- Stiffens the gooseneck of water pipe that carries a foam monitor.
- Datum: where the centrelines of the level foot pipe and the upright riser cross. All pipes are 101.6 mm outside, with 5.5 mm walls.
- Foot: runs rearward; its next elbow starts 270.3 mm behind the datum.
- Riser: turns rearward at the top, to a centreline 387.1 mm above the datum. Both corners are elbows of 88.9 mm radius.
- A cross pipe lies at that height, its axis 184.2 mm behind the datum.
- Load: the jet's 3.6 kN, back along a barrel that tilts from 5° below level to 90° above. Its tilt axis lies 606 mm above the foot's centreline and 359.2 mm behind the datum.
- Wet outside, with foam concentrate. Thirty a year.

The jet bends the lower elbow most with the barrel about 31° up, when it pushes square to the 704 mm between datum and tilt axis: 3.6 kN × 0.704 m = 2.5 kN m. A straight pipe of this size, with 37.9 cm³, would see 67 MPa, but a short-radius elbow ovalises and raises that about 2.5 times. A web across the inside of the bend carries the load past the lower elbow.

It lies in the gooseneck's middle plane, where fore-and-aft bending acts. Its lower and front edges follow the pipes' inner surfaces, and two corners of 38.1 mm radius match the insides of the elbows. The rear edge slants from 219 mm of length at the foot to 78 mm at the top, and stays about 25 mm clear of the cross pipe.

I choose 6.35 mm plate, close to the pipe's wall, so that both heat evenly in welding. It is stainless 304 like the pipes, which avoids a mixed joint in wet service. Laser cutting gives the outline directly, but it is drawn without play: the pipes' butt welds are ground flush under the web, and its edges are dressed until it slides in.

CAD program (CadQuery, mm):

```python
"""Riser web. Fills the inside of the gooseneck; drawn in the robot's (y, z), rearward and up. The brief's datum lies at (-94.2, 1332.9)."""

import cadquery as cq

T6 = 6.35
T10 = 9.53
DN50, DN80, DN90, DN100 = 60.325, 88.9, 101.6, 114.3  # pipe outside diameters
ELBOW_R = {DN50: 50.8, DN80: 76.2, DN90: 88.9, DN100: 101.6}  # ASME B16.9 short-radius elbows
TEE_C = {DN80: 85.7, DN90: 95.3, DN100: 104.8}
SHELF_Z = 1087
GLAND_L = 29
HOUSING_H = 93
SPIGOT_END = 140
CAP_H = 10
CAP_Z = HOUSING_H + CAP_H
SPRING_DRIVE, SMALL_DRIVE = ((200, 130, 140), 60), ((130, 90, 80), 38)  # housing, watts
VALVES = {"Branch valve": (DN50, 90, SMALL_DRIVE), "Main valve": (DN80, 120, SPRING_DRIVE), "Tube valve": (DN80, 50, SMALL_DRIVE)}  # pipe, length, actuator
VALVE_L = {name: length for name, (_, length, _) in VALVES.items()}
LOWER_BACK = SHELF_Z - T10 - CAP_Z
MAIN_Z = LOWER_BACK - GLAND_L - ELBOW_R[DN80]
UPPER_Y = 265
UPPER_BACK = MAIN_Z + TEE_C[DN80] + VALVE_L["Main valve"] + GLAND_L
TEE_Y = 90
TEE_Z = 1720
RISER_Y, RISER_Z = TEE_Y - TEE_C[DN90] - ELBOW_R[DN90], UPPER_BACK + SPIGOT_END + ELBOW_R[DN90]

r, inside = DN90 / 2, ELBOW_R[DN90] - DN90 / 2
web = (
    cq.Workplane("XY")
    .polyline([
        (RISER_Y + r, RISER_Z + r),
        (UPPER_Y - ELBOW_R[DN90], RISER_Z + r),
        (TEE_Y - r - 5, TEE_Z - r),
        (RISER_Y + r, TEE_Z - r),
    ])
    .close()
    .extrude(T6)
    .edges("|Z and <X")
    .fillet(inside)
)

result = web
```
